Inside the robot's wrist, this shaft takes the drive from a bevel wheel to the large gear on the tool flange.

Distances run forward from the point where the bevel axes cross. The bevel wheel has an 8 mm bore with a flat 3.5 mm from the axis. The bore runs from about 6.5 to 21.5, followed by a 0.5 mm shim. Two ball bearings, 10 × 19 × 5, start at 22 and 47. The flange gear has 81 teeth, module 1, 20°, at a nominal centre distance of 49 mm, with its teeth from 55 to 63. The fitter sets the mesh by moving the bearings, almost without play. The room round the front end is 21 mm across. Peak torque is 4.2 N m both ways, in grease. 400 a year.

A 49 mm centre distance with 81 teeth leaves 17 teeth of module 1. Their root diameter is 14.5 mm. A separate pinion on the 10 mm shaft would have only 2.25 mm of wall, less a keyway, so shaft and pinion are one piece.

The diameters step down from the teeth: 12.5 mm as a shoulder for the front bearing, 10 for both bearings, 8 for the bevel wheel. Everything goes on from the rear. A flat 0.5 mm deep drives the bevel wheel.

The tooth force is 4.2 / 0.0085 = 494 N, which bends the root at about 200 MPa over 8 mm of contact. That, and a mesh that must keep its small play, calls for 16MnCr5, hobbed and case hardened, with the journals and the teeth ground afterwards. Teeth left as hardened run out by about 0.025 mm, which would change the play by 2 × tan 20° × 0.025 = 0.018 mm, more than the 0.01 mm that the mesh is set to. The teeth are 8.5 mm wide, to cover the mate's 8. The tip diameter of 19 mm clears the 21 mm room.

CAD program (build123d, mm):

```python
"""Side shaft."""

import math
from typing import NamedTuple
from build123d import *

PITCH = {2.5: 0.45, 3: 0.5, 4: 0.7, 5: 0.8, 6: 1, 8: 1.25, 10: 1.5, 12: 1.75, 14: 2, 16: 2}
TAP_DRILL = {2.5: 2.05, 3: 2.5, 4: 3.3, 5: 4.2, 6: 5, 8: 6.8, 10: 8.5, 12: 10.2, 14: 12, 16: 14}
PRESSURE_ANGLE, BACKLASH = 20, 0.05  # degrees; the usual backlash in modules, which this shaft doesn't use
SET_BACKLASH = 0.005  # in modules: by how much each tooth is thinner, here and on the flange gear, for the small play that is left once the bearings are set


class Bore(NamedTuple):
    """Round, flat-bottomed recesses. fit: an H7 seat; cored: the hole that is there before; lead: the chamfer at the mouth."""
    name: str
    face: Plane
    at: list
    d: float
    depth: float
    fit: bool = False
    cored: float = 0
    lead: float = 0


class Pocket(NamedTuple):
    """A milled pocket, window or slot."""
    name: str
    face: Plane
    shape: list
    depth: float


class Flat(NamedTuple):
    """A pad or rim that is faced down to its plane. rim: its width, if the middle is open."""
    name: str
    face: Plane
    shape: list
    stock: float
    rim: float = 0


class Groove(NamedTuple):
    """A ring groove in a face, by its mean diameter."""
    name: str
    face: Plane
    d: float
    width: float
    depth: float


def up(z, x=0, y=0):
    return Plane((x, y, z), (1, 0, 0), (0, 0, 1))


def ahead(x, y=0, z=0):
    """A face that looks along +x; places on it are (y, z)."""
    return Plane((x, y, z), (0, 1, 0), (1, 0, 0))


def polar(r, angle, x=0, y=0):
    return x + r * math.cos(math.radians(angle)), y + r * math.sin(math.radians(angle))


def corners(*points):
    """A shape is a list of circles (x, y, r) that its outline wraps anticlockwise; r is negative in a hollow.
    This gives them for a polygon with rounded corners (x, y, radius)."""
    circles = []
    for before, (x, y, r), after in zip(points[-1:] + points[:-1], points, points[1:] + points[:1]):
        a, b = math.atan2(y - before[1], x - before[0]), math.atan2(after[1] - y, after[0] - x)
        turn = (b - a + math.pi) % math.tau - math.pi
        r = math.copysign(r, turn)
        circles.append((*polar(r / math.cos(turn / 2), math.degrees(a + turn / 2) + 90, x, y), r))
    return circles


def oblong(x0, x1, y0, y1, r):
    return corners((x0, y0, r), (x1, y0, r), (x1, y1, r), (x0, y1, r))


def stepped(start, *lengths, edge=0.0):
    """One side of a turned outline from z = start: (diameter, to z) for each length; edge: the lead-in at both ends, negative in a bore."""
    side = [(d / 2, z) for (d, end), (_, begin) in zip(lengths, ((0, start), *lengths)) for z in (begin, end)]
    if edge:
        (r0, z0), (r1, z1) = side[0], side[-1]
        side = [(r0 - edge, z0), (r0, z0 + abs(edge)), *side[1:-1], (r1, z1 - abs(edge)), (r1 - edge, z1)]
    return side


def wrap(shape, inset=0.0, least=0.3):
    """The arcs of a shape's outline, drawn in by inset: (centre x, centre y, r, heading in, turn), angles in degrees."""
    if len(shape) == 1:
        return [(*shape[0][:2], shape[0][2] - inset, 90, 360)]
    headings = [math.degrees(math.atan2(y1 - y0, x1 - x0) - math.asin((r1 - r0) / math.hypot(x1 - x0, y1 - y0)))
                for (x0, y0, r0), (x1, y1, r1) in zip(shape, shape[1:] + shape[:1])]
    arcs = []
    for (x, y, r), a, b in zip(shape, headings[-1:] + headings[:-1], headings):
        turn = (b - a) % 360 if r > 0 else -((a - b) % 360) if r < 0 else (b - a + 180) % 360 - 180
        left = r - inset if not inset else max(r - inset, least) if r > 0 else min(r - inset, -least)  # a corner stays round
        arcs.append((*polar(round(left - r + inset, 9) / math.cos(math.radians(turn / 2)), a + turn / 2 + 90, x, y), left, a, turn))
    return arcs


def on_arc(arc, part):
    x, y, r, heading, turn = arc
    return polar(r, heading + part * turn - 90, x, y)


TIGHT = 0.01  # of a pressed seat, which is finished to suit its measured mate; a flat or key carries the torque
SHAFT_FLAT = 0.5
J6_MODULE = 1
J6_PINION = 17
SIDE_BEARING = (10, 19, 5)
J6_GEAR_X = 55
SIDE_BEARINGS_X = (22, 47)
WHEEL_BORE = 8
J6_GEAR_W = 8
SIDE_REAR_X, SIDE_END = 10, J6_GEAR_X + J6_GEAR_W + 0.5
SIDE_JOURNALS = [(0, SIDE_REAR_X), (WHEEL_BORE / 2 - 0.4, SIDE_REAR_X),
                 *stepped(SIDE_REAR_X + 0.4, (WHEEL_BORE + TIGHT, SIDE_BEARINGS_X[0]), (SIDE_BEARING[0] + TIGHT, SIDE_BEARINGS_X[1] + SIDE_BEARING[2]), (12.5, J6_GEAR_X))]
SIDE_FLAT_CUT = Flat("wheel flat", ahead(WHEEL_BORE / 2 - SHAFT_FLAT), oblong(-5, 5, 7, SIDE_BEARINGS_X[0], 0), SHAFT_FLAT)


def outline(shape, inset=0.0, z=0.0):
    arcs, edges = wrap(shape, inset), []
    if len(arcs) == 1:
        return Wire.make_circle(arcs[0][2], up(z, *arcs[0][:2]))
    for arc, after in zip(arcs, arcs[1:] + arcs[:1]):
        if arc[2]:
            edges.append(Edge.make_three_point_arc(*((*on_arc(arc, part), z) for part in (0, 0.5, 1))))
        edges.append(Edge.make_line((*on_arc(arc, 1), z), (*on_arc(after, 0), z)))
    return Wire(edges)


def sketch(shape, face=Plane.XY, inset=0.0):
    return face * Face(outline(shape, inset))


def turned(profile):
    """The sketch of a turned outline (radius, z)."""
    return Face(Wire.make_polygon([(r, 0, z) for r, z in profile]))


def spun(profile, face=Plane.XY):
    return face * Solid.revolve(turned(profile), 360, Axis.Z)


def drilled_depth(holes):
    return holes.depth + (0 if holes.through else {"drill": 0, "jig": 0, "spot": 0, "ream": 2, "tap": 3 * PITCH.get(holes.d, 1)}[holes.kind])


def cutters(feature):
    face = feature.face
    if isinstance(feature, Flat):
        return [Solid.extrude(sketch(feature.shape, face), face.z_dir * (feature.stock + 1))]
    if isinstance(feature, Pocket):
        return [Solid.extrude(sketch(feature.shape, face), face.z_dir * -feature.depth)]
    r, depth = feature.d / 2, feature.depth
    if isinstance(feature, Groove):
        return [spun([(r + a * feature.width / 2, z) for a, z in ((-1, 0), (1, 0), (1, -depth), (-1, -depth))], face)]
    if isinstance(feature, Bore):
        side = [(r + feature.lead, 0), (r, -feature.lead)] if feature.lead else [(r, 0)]
        side += [(r, -depth), (0, -depth)]
    elif feature.through or feature.kind == "spot":
        side = [(r, 0), (r, -depth), (0, -depth)]
    else:
        core, deep = {"drill": r, "jig": r, "ream": r - 0.1, "tap": TAP_DRILL.get(feature.d, 0) / 2}[feature.kind], drilled_depth(feature)
        side = [(r, 0), (r, -depth), *([(core, -depth), (core, -deep)] if core < r else []), (0, -deep - core * math.tan(math.radians(20)))]
    tool = spun([(0, 0), *side])
    return [face.location * Pos(*place) * tool for place in feature.at]


def tooth_side(m, teeth, backlash):
    """Radius and half angle of an involute tooth at its root, where the involute starts, in the middle and at its tip."""
    pitch, base = m * teeth / 2, m * teeth / 2 * math.cos(math.radians(PRESSURE_ANGLE))
    involute = lambda r: math.tan(a := math.acos(min(base / r, 1))) - a
    root, tip = pitch - 1.25 * m, pitch + m
    start = max(base, root + 0.2 * m)
    return [(r, math.degrees((math.pi * m / 2 - backlash) / 2 / pitch + involute(pitch) - involute(r))) for r in (root, start, (start + tip) / 2, tip)]


def gear(m, teeth, z=0.0, backlash=BACKLASH):
    """The sketch of a spur gear, with a tooth on +x."""
    side, edges = tooth_side(m, teeth, backlash * m), []
    for k in range(teeth):
        rise, fall = ([(*polar(r, 360 * k / teeth + way * a), z) for r, a in side] for way in (-1, 1))
        gap = [(*polar(side[0][0], a), z) for a in (360 * (k + 0.5) / teeth, 360 * (k + 1) / teeth - side[0][1])]
        edges += [Edge.make_line(*rise[:2]), Edge.make_three_point_arc(*rise[1:]), Edge.make_line(rise[-1], fall[-1]),
                  Edge.make_three_point_arc(*fall[:0:-1]), Edge.make_line(fall[1], fall[0]), Edge.make_three_point_arc(fall[0], *gap)]
    return Face(Wire(edges))


def machine(*features):
    """Takes faces, pockets, bores and holes out of the part that is being built."""
    add([cutter for feature in features for cutter in cutters(feature)], mode=Mode.SUBTRACT)


with BuildPart() as shaft:
    revolve(turned(SIDE_JOURNALS + [(0, J6_GEAR_X)]), Axis.Z)
    extrude(gear(J6_MODULE, J6_PINION, J6_GEAR_X, SET_BACKLASH), amount=SIDE_END - J6_GEAR_X)
    machine(SIDE_FLAT_CUT)

result = shaft.part
```
